Background: the outer side of a toy robot's left calf is white ABS and gets a red field with two mock vents.

Positions are (forward, up) in mm, from the floor under the leg's seam.

- The field is a framed recess on a convex surface. Its corners are (−15, 73.5), (−19, 69.3), (−15.5, 62), (−17, 52.5), (−24.5, 48.3), (−24.5, 45.3), (−11, 47.3), (1.5, 36.3), (2.8, 39.5), (−0.8, 56) and (−8.5, 69). The tips are rounded 1 mm.
- The recess's floor follows the calf, 0.6 mm above its skin. The frame's top is 2 mm above the skin.
- Holes of 2.1 mm go through the skin at (−12.5, 67), (−14, 50) and (−3, 47).
- The colour edge must be sharp and stay so when the leg is gripped or knocked over indoors. No other load.
- Quantity: 100,000 a year.

With a frame already round the field, a separate red panel gives a clean edge at no risk of overspray. ABS bonds to the ABS calf with cement, and injection moulding gives the curved shell, pegs and vents in one shot.

The panel is 1.5 mm thick over 0.1 mm of cement. Its face ends 2.2 mm above the calf's skin, 0.2 mm proud of the frame, so its own rim meets knocks first; the frame backs only the 1.3 mm below that. The red goes right through the plastic, so a scuffed rim still leaves a sharp colour edge.

Three 2 mm pegs, spread over the field's length, stop it from turning while the cement sets. They reach 1.6 mm below the calf's skin.

The vents are two slanting grooves, 1.2 mm wide and 0.5 mm deep. That leaves 1 mm of plastic under them, so no white shows through.

At the lowest tip I round the panel 1.6 mm where the frame has 1 mm. The small gap takes the remains of the gate, which would otherwise hold the panel off its seat.

The model, in CadQuery:

```python
"""Left calf insert."""

import math
import cadquery as cq

DRAFT = 1.5
RIB_DRAFT = 0.7
FAR = 34  # beyond every skin
CEMENT = 0.1
PEG_D, PEG_L = 2, 1.6  # pegs of the trim panels
GROOVE_W, GROOVE_DEEP = 1.2, 0.5
CALF = ((23, -26.5, 11, -13, 12.5, 2.4), (37, -29.5, 14, -16.5, 15.5, 2.3), (47, -30, 17, -18.5, 17.3, 2.3), (57, -29, 19.5, -19, 17, 2.2),
        (67, -24.5, 21.5, -18, 15.5, 2.3), (77, -16, 23, -17, 14, 2.6), (85.8, -11.5, 24, -16.2, 13.4, 3))
CALF_EDGE = 0.8
CALF_PANEL = [(-15, 73.5, 1), (-19, 69.3, 1), (-15.5, 62, 8), (-17, 52.5, 3), (-24.5, 48.3, 1), (-24.5, 45.3, 1), (-11, 47.3, 10), (1.5, 36.3, 1), (2.8, 39.5, 1),
              (-0.8, 56, 30), (-8.5, 69, 15)]
CALF_PANEL_PEGS, CALF_PLINTH = [(-12.5, 67), (-14, 50), (-3, 47)], 0.6
CALF_PANEL_T = 1.6
CALF_VENTS = [((-10, 53), (-3.5, 48.5)), ((-10.3, 50.3), (-2.5, 44.8))]
CALF_TIP_R = 1.6  # the panel's lower tip is rounder than its frame, which leaves room for its gate


def bisect(values, limit):
    """How many of the rising values do not exceed a limit."""
    return sum(value <= limit for value in values)


def accumulate(steps):
    """The running sums of the steps, from 0."""
    sums = [0]
    for step in steps:
        sums.append(sums[-1] + step)
    return sums


def contour(rows, inset):
    """The skin's rows, closely set on curves that never overshoot them, and moved outward where inset is negative."""
    steps = [math.hypot(b[0] - a[0], max(abs(q - p) for p, q in zip(a[1:5], b[1:5]))) for a, b in zip(rows, rows[1:])]
    rates = [[(q - p) / h for p, q in zip(a, b)] for a, b, h in zip(rows, rows[1:], steps)]
    inner = [[2 * p * q / (p + q) if p * q > 0 else 0 for p, q in zip(a, b)] for a, b in zip(rates, rates[1:])]
    slopes = [rates[0], *inner, rates[-1]]
    fine = []
    for k, h in enumerate(steps):
        count = math.ceil(h * 8)
        for t in (i / count for i in range(count + (k == len(steps) - 1))):
            weights = (1 + 2 * t) * (1 - t) ** 2, t * (1 - t) ** 2 * h, t * t * (3 - 2 * t), t * t * (t - 1) * h
            fine.append([sum(w * v for w, v in zip(weights, values)) for values in zip(rows[k], slopes[k], rows[k + 1], slopes[k + 1])])
    first, last, inward = rows[0][0], rows[-1][0], (0, 1, -1, 1, -1, 0)
    for row in fine:
        left = last - row[0]
        if left < 0.94 * CALF_EDGE:
            drop = CALF_EDGE - math.sqrt(CALF_EDGE**2 - (0.94 * CALF_EDGE - left) ** 2)
            row[:] = [v + way * drop for v, way in zip(row, inward)]
    if not inset:
        return fine
    places, moved, count = [row[0] for row in fine], [], math.ceil((last - first) * 6)
    margin = 0.9 * inset
    for u in (first + margin + (last - first - 2 * margin) * i / count for i in range(count + 1)):
        near = fine[bisect(places, u - abs(inset)):bisect(places, u + abs(inset))]
        reach = [-math.sqrt(max(inset**2 - (row[0] - u) ** 2, 0)) for row in near]
        sides = [inward[i] * min(inward[i] * r[i] + d for r, d in zip(near, reach)) for i in range(1, 5)]
        moved.append([u, *sides, near[len(near) // 2][5]])
    return moved


def body(inset=0.0):
    """The outer half of the calf's skin, moved inward by inset, with a low ridge behind the seam. It leans in by the draft."""
    fine = contour(CALF, inset)
    run = accumulate(math.hypot(b[0] - a[0], 1.2 * max(abs(q - p) for p, q in zip(a[1:5], b[1:5]))) for a, b in zip(fine, fine[1:]))
    count, slope = min(max(round(run[-1] / 2.6), 14), 32), math.tan(math.radians(DRAFT))
    ridge = -5
    sections = []
    for k in range(count + 1):
        i = min(bisect(run, run[-1] * k / count), len(run) - 1)
        t = (run[-1] * k / count - run[i - 1]) / (run[i] - run[i - 1])
        z, y0, y1, _, high, full = (p + (q - p) * t for p, q in zip(fine[i - 1], fine[i]))
        crest, power = (y0 + y1) / 2, 2 / full
        tilt = slope * (max(1 - 4 * k / count, 0) - max(4 * k / count - 3, 0))
        lean, arc = min(slope * high, 0.1 * (y1 - y0)), []
        for j in range(201):
            half = y1 - crest if j < 100 else y0 - crest
            rise, out = math.sin(min(j, 200 - j) * math.pi / 200) ** power, math.sin(abs(j - 100) * math.pi / 200) ** power
            arc.append(cq.Vector(high * rise, crest + (half - math.copysign(lean, half) * rise) * out, z + tilt * high * rise))
        along = accumulate((b - a).Length for a, b in zip(arc, arc[1:]))
        points = [arc[0]]
        for s in (along[-1] * n / 12 for n in range(1, 12)):
            j = bisect(along, s) - 1
            points.append(arc[j] + (arc[j + 1] - arc[j]) * ((s - along[j]) / (along[j + 1] - along[j])))
        points.append(arc[-1])
        ways = [cq.Vector(way * high, -lean, way * tilt * high).normalized() * (along[-1] / 12) for way in (1, -1)]
        spline = cq.Edge.makeSpline(points, tangents=ways, parameters=[float(n) for n in range(13)], scale=False)
        back = cq.Vector(ridge, crest, z + tilt * ridge)
        sections.append(cq.Wire.assembleEdges([spline, cq.Edge.makeLine(arc[-1], back), cq.Edge.makeLine(back, arc[0])]))
    return cq.Solid.makeLoft(sections)


def outline(corners, level, grow=0.0):
    """A closed wire square to X through corners (y, z, radius), moved outward by grow."""
    points = [cq.Vector(level, y, z) for y, z, _ in corners]
    turn = math.copysign(1, sum(a.cross(b).x for a, b in zip(points, points[1:] + points[:1])))
    runs = []
    for k, corner in enumerate(corners):
        before, after = (points[k] - points[k - 1]).normalized(), (points[(k + 1) % len(points)] - points[k]).normalized()
        bend = math.atan2(before.cross(after).x, before.dot(after))
        tip = points[k] + (before + after).cross(cq.Vector(turn, 0, 0)) * (grow / (1 + math.cos(bend)))
        radius = corner[2] + grow * turn * math.copysign(1, bend)
        leg, dip = radius * math.tan(abs(bend) / 2), radius / math.cos(bend / 2) - radius
        runs.append([tip - before * leg, tip + (after - before).normalized() * dip, tip + after * leg])
    edges = []
    for run, following in zip(runs, runs[1:] + runs[:1]):
        edges.append(cq.Edge.makeThreePointArc(*run))
        edges.append(cq.Edge.makeLine(run[-1], following[0]))
    return cq.Wire.assembleEdges(edges)


def cutter(corners):
    """An outline that narrows away from the seam; it has its full size at x = -0.6."""
    slope = math.tan(math.radians(RIB_DRAFT))
    return cq.Solid.makeLoft([outline(corners, x, -(x + 0.6) * slope) for x in (5, FAR)], True)


def depth(skin, at):
    """How far from the seam a skin lies over a place."""
    line = cq.Edge.makeLine(cq.Vector(1, *at), cq.Vector(FAR, *at))
    return max(vertex.X for vertex in line.intersect(skin).Vertices())


def make_right_calf_insert():
    low = min(CALF_PANEL, key=lambda corner: corner[1])
    corners = [(*corner[:2], CALF_TIP_R) if corner == low else corner for corner in CALF_PANEL]
    part = (
        cq.Workplane(obj=body(-CALF_PLINTH - CALF_PANEL_T))
        .intersect(cq.Workplane(obj=cutter(corners)))
        .cut(cq.Workplane(obj=body(-CALF_PLINTH - CEMENT)))
    )

    groove_floor = cq.Workplane(obj=body(GROOVE_DEEP - CALF_PLINTH - CALF_PANEL_T))
    for (y0, z0), (y1, z1) in CALF_VENTS:
        plane = cq.Plane(origin=(10, (y0 + y1) / 2, (z0 + z1) / 2), xDir=(0, y1 - y0, z1 - z0), normal=(1, 0, 0))
        vent = (
            cq.Workplane(plane)
            .rect(math.hypot(y1 - y0, z1 - z0) + GROOVE_W, GROOVE_W)
            .extrude(FAR - 10)
            .edges("|X")
            .fillet(0.45 * GROOVE_W)
            .cut(groove_floor)
        )
        part = part.cut(vent)

    skin = body()
    for at in CALF_PANEL_PEGS:
        # a pin with a lead-in at its end
        peg = (
            cq.Workplane("YZ", origin=(depth(skin, at) - PEG_L, *at))
            .circle(PEG_D / 2)
            .extrude(PEG_L + CALF_PLINTH + 0.8)
            .faces("<X")
            .chamfer(0.3)
        )
        part = part.union(peg)
    return part


result = make_right_calf_insert().mirror("YZ")
```
